- Holds a small line scanner that watches the floor ahead of an indoor robot for stairs. One stands at the left and one at the right, facing the same way.
- Datum: the deck's top face, and the scanner's inner flank.
- The scanner weighs 5 g and dips 18 degrees. Two M3 threads in its flank lie 9 mm apart, at heights of 39.1 and 41.9 mm, and 8.6 mm apart fore and aft.
- Each of these screws must be able to shift at least 1.5 mm up or down, because height and dip are set on a gauge.
- M3 threads in the deck, 17.5 and 42.5 mm inboard of the flank, in line with the middle between the scanner's screws.
- A hexagonal pillar, 14 mm across flats, stands on the deck 15 mm inboard of the flank and 19.2 mm behind that middle.
- 400 a year.

The aim has to be adjustable, so I keep the 18 degrees out of the bend. The bracket is a plain right angle in 3 mm sheet, 22 wide and 50 high, and two upright slots in its web set both height and dip.

Each slot is 3.8 × 10. Both are centred 40.5 above the deck, 4.3 either side of the middle. The screws sit 1.4 above and below that height, which leaves each of them 1.7 of further travel. In slots of the usual 3.4, a screw moved alone to steepen the dip would shift only 1.0, not the 1.5 asked for: at 25 degrees the two lie √(9² − 3.8²) = 8.2 apart fore and aft, and with 0.2 of play on each side they jam across the slots. The 3.8 gives 0.4 of play on each side, so that a screw alone shifts 1.7, to 30 degrees, where the two lie √(9² − 4.5²) = 7.8 apart. A 7 mm washer under each head bears on both edges of the slot.

Because the slots are level with each other, the same part turned half round fits the other side, although the dip then runs the opposite way across it.

The foot is 47 long, with 3.4 holes at 16 and 41 from the web's middle. With 5 g to carry, stiffness is no concern. Laser cutting and one bend make it.

The model, in FreeCAD:

```python
"""Scanner bracket, as it stands on the left: z = 0 is the deck's top face, and x = 0 the web's middle, 1.5 mm inboard of the scanner's flank."""

import math
import FreeCAD as App
import Part
from FreeCAD import Vector

SKIRT_Z = 22  # the lower edge of the robot's shell clears a 13 mm door threshold
SLOT_Z = SKIRT_Z + 301
SCANNER_TAPS = (4.5, 13.5)
PLATE_T = 5
DECK_T = 3
CHASSIS_Z = 70
CHASSIS_TOP = CHASSIS_Z + PLATE_T
CLEAR = {2.5: 2.9, 3: 3.4, 4: 4.5, 5: 5.5, 6: 6.6}  # ISO 273, medium
PILLAR_L = 106
DECK_Z = CHASSIS_TOP + PILLAR_L
DECK_TOP = DECK_Z + DECK_T
LIDAR_DECK_Z = DECK_TOP + PILLAR_L
LIDAR_DECK_TOP = LIDAR_DECK_Z + DECK_T
SCANNER_X, SCANNER_WALL, SCANNER_BACK, SCANNER_DIP = 68, -143.5, 25, 18  # the scanner's beam crosses the wall of the robot's shell at this y, so far from the lenses
SCANNER_W, SCANNER_FOOT, SCANNER_WEB, SCANNER_SCREWS, SCANNER_SET = 22, 47, 50, [(-16, 0), (-41, 0)], 2
SCANNER_SLOT_W = 3.8  # wider than a clearance hole: the screws draw together fore and aft as the dip steepens


def sides(points):
    """Points of the left side (+x), then their mirror images."""
    return [(side * x, y) for side in (1, -1) for x, y in points]


SCANNERS = [App.Placement(Vector(x, y, SLOT_Z), App.Rotation(Vector(1, 0, 0), 90 + SCANNER_DIP)) for x, y in sides([(SCANNER_X, SCANNER_WALL)])]
SCANNER_HOLES = [SCANNERS[0].multVec(Vector(0, 0, -SCANNER_BACK - back)) for back in SCANNER_TAPS]
SCANNER_MIDDLE, SCANNER_PITCH = (SCANNER_HOLES[0] + SCANNER_HOLES[1]) * 0.5, SCANNER_HOLES[1] - SCANNER_HOLES[0]
SCANNER_LINE = [(-SCANNER_FOOT, DECK_T / 2), (0, DECK_T / 2), (0, SCANNER_WEB)]
SCANNER_SLOTS, SCANNER_SLOT_L = sides([(SCANNER_PITCH.y / 2, SCANNER_MIDDLE.z - LIDAR_DECK_TOP)]), round(SCANNER_PITCH.z + CLEAR[3] + 2 * SCANNER_SET)
CORNER_R = 4


def outline(points):
    """Closed face from lines (two points) and arcs (three points)."""
    edges = [Part.LineSegment(*p).toShape() if len(p) == 2 else Part.Arc(*p).toShape() for p in points]
    return Part.Face(Part.Wire(edges))


def strip(line, thickness, width):
    """Sheet of one width, bent up along a middle line in X and Z with an inside radius of one thickness."""
    (start, low), (bend, _), (_, top) = line
    half = thickness / 2
    cx, cz = bend - 1.5 * thickness, low + 1.5 * thickness  # the bend's centre

    def at(x, z):
        return Vector(x, -width / 2, z)

    def middle(radius):
        return at(cx + radius * math.sqrt(0.5), cz - radius * math.sqrt(0.5))

    profile = outline([
        (at(start, low - half), at(cx, low - half)),
        (at(cx, low - half), middle(2 * thickness), at(bend + half, cz)),
        (at(bend + half, cz), at(bend + half, top)),
        (at(bend + half, top), at(bend - half, top)),
        (at(bend - half, top), at(bend - half, cz)),
        (at(bend - half, cz), middle(thickness), at(cx, low + half)),
        (at(cx, low + half), at(start, low + half)),
        (at(start, low + half), at(start, low - half)),
    ])
    part = profile.extrude(Vector(0, width, 0))
    ends = [e for e in part.Edges if any(math.dist((e.CenterOfMass.x, e.CenterOfMass.z), end) < 0.01 for end in (line[0], line[-1]))]
    return part.makeFillet(CORNER_R, ends)


def slot(y, z, length, width):
    """Upright slot through the web."""
    r = width / 2
    low, high = z - length / 2 + r, z + length / 2 - r

    def at(y, z):
        return Vector(-DECK_T, y, z)

    profile = outline([
        (at(y + r, low), at(y + r, high)),
        (at(y + r, high), at(y, high + r), at(y - r, high)),
        (at(y - r, high), at(y - r, low)),
        (at(y - r, low), at(y, low - r), at(y + r, low)),
    ])
    return profile.extrude(Vector(2 * DECK_T, 0, 0))


bracket = strip(SCANNER_LINE, DECK_T, SCANNER_W)
for x, y in SCANNER_SCREWS:
    bracket = bracket.cut(Part.makeCylinder(CLEAR[3] / 2, 3 * DECK_T, Vector(x, y, -1.5 * DECK_T)))
for y, z in SCANNER_SLOTS:
    bracket = bracket.cut(slot(y, z, SCANNER_SLOT_L, SCANNER_SLOT_W))

result = bracket
Part.show(result)
```
